Three supports carry a 38 kg battery above the floor of a robot's hull, so that a stone denting the floor does not reach it. Each lies across the hull between side walls 606 mm apart. The battery's tray is 273 mm wide, centred, and rests on top; up to 30 mm of height is free. Jolts reach 3 g, which puts about 370 N on each support. Some water gets into the hull and must reach drains at both ends, so the supports may not dam it. 600 are needed a year.

A square tube gives a flat seat for the tray and a flat foot on the floor. I take 20 x 20 x 1.5 mm S235, sawn to 606 mm and welded in.

Even without help from the floor, it is strong enough. Half the load, 185 N, acts at each end, and with the load spread over 273 mm the middle sees about 44 N m. Divided by a section modulus of 600 mm³, that is about 73 MPa.

The tube would hold water back, so a 12 mm hole goes through both upright walls 260 mm either side of the middle. There the bending moment is small, and the holes lie outside the tray. Their lower edge is 4 mm above the floor, so a shallow film stays behind each rib; a hole 2 mm lower would cut into the tube's corner.

The model, in CadQuery:

```python
"""Floor rib."""

import cadquery as cq

HULL_T = 2
HULL_W = 610
FLOOR_RIB = (20, 20, 1.5)
LIMBER_D, LIMBER_Y = 12, 260  # water passes the ribs on its way to the drains


def tube_radius(section):
    """Outside corner radius of a stock tube."""
    return 1.5 * section[2]


def sawn_tube(section, length):
    """Stock tube along x, centred."""
    wide, high, wall = section
    bore = (
        cq.Workplane("XY")
        .box(length, wide - 2 * wall, high - 2 * wall)
        .edges("|X")
        .fillet(tube_radius(section) - wall)
    )
    return (
        cq.Workplane("XY")
        .box(length, wide, high)
        .edges("|X")
        .fillet(tube_radius(section))
        .cut(bore)
    )


limbers = (
    cq.Workplane("XZ")
    .pushPoints([(-LIMBER_Y, 0), (LIMBER_Y, 0)])
    .circle(LIMBER_D / 2)
    .extrude(FLOOR_RIB[0], both=True)
)

result = sawn_tube(FLOOR_RIB, HULL_W - 2 * HULL_T).cut(limbers)
```
